Two gears of a small gearbox must run at different levels on neighbouring pins. This part holds one of them up.

- It slips over a 2 mm steel axle pin that turns at 100 rpm. The pin's upper end is knurled to 2.1 mm, and the part goes on over that end.
- It stands on a fixed boss 4.4 mm across, the datum.
- It carries a loose acetal gear that turns at 593 rpm, with its underside 5.95 mm above the datum including 0.15 mm of end play. The gear's bore opens to 2.75 mm at that face.
- Beside it, on an axis 12 mm away, turns a wheel of 8.3 mm radius and 3.25 mm height. Above that, the wheel's hub reaches 4.1 mm radius.
- Greased, with light axial load only. 200,000 a year.

The height follows from the gear above: 5.95 less 0.15 of end play gives 5.8 mm. I mould the bush in acetal, which slides on steel with little wear. The gear is acetal too, and that pair wears faster than acetal on steel, so the flange relies on the grease and the light load.

The body is 4.4 mm across at the flange and tapers slightly toward the boss for draft. The wheel beside it reaches to 3.7 mm from the pin's centre, so the body clears it by 1.5 mm.

Under the gear I widen the bush to a flange of 6.6 mm, 1.1 mm thick. The gear's countersunk bore takes away the middle of the contact, and the flange gives it a broad ring to run on. The flange starts 4.7 mm up, above the neighbouring wheel's rim, and the mould parts there.

The bore is 2.15 mm, which passes the 2.1 mm knurl. A countersink at the lower end guides the bush over the pin.

The model, in CadQuery:

```python
"""Spacer bush, drawn upside down: the face under the gear lies on z = 0, and the end that stands on the boss at z = 5.8."""

import cadquery as cq

DRAFT = 0.75
GEAR_BORE = 2.15
SPACER_D, SPACER_FLANGE_D, SPACER_H = 4.4, 6.6, 5.8

flange = cq.Workplane("XY").circle(SPACER_FLANGE_D / 2).extrude(1.1)
spacer = cq.Workplane("XY").circle(SPACER_D / 2).extrude(SPACER_H, taper=DRAFT)

bush = (
    flange.union(spacer)
    .faces(">Z")
    .workplane(origin=(0, 0, SPACER_H))
    .cskHole(GEAR_BORE, GEAR_BORE + 0.6, 90)
)

result = bush
```
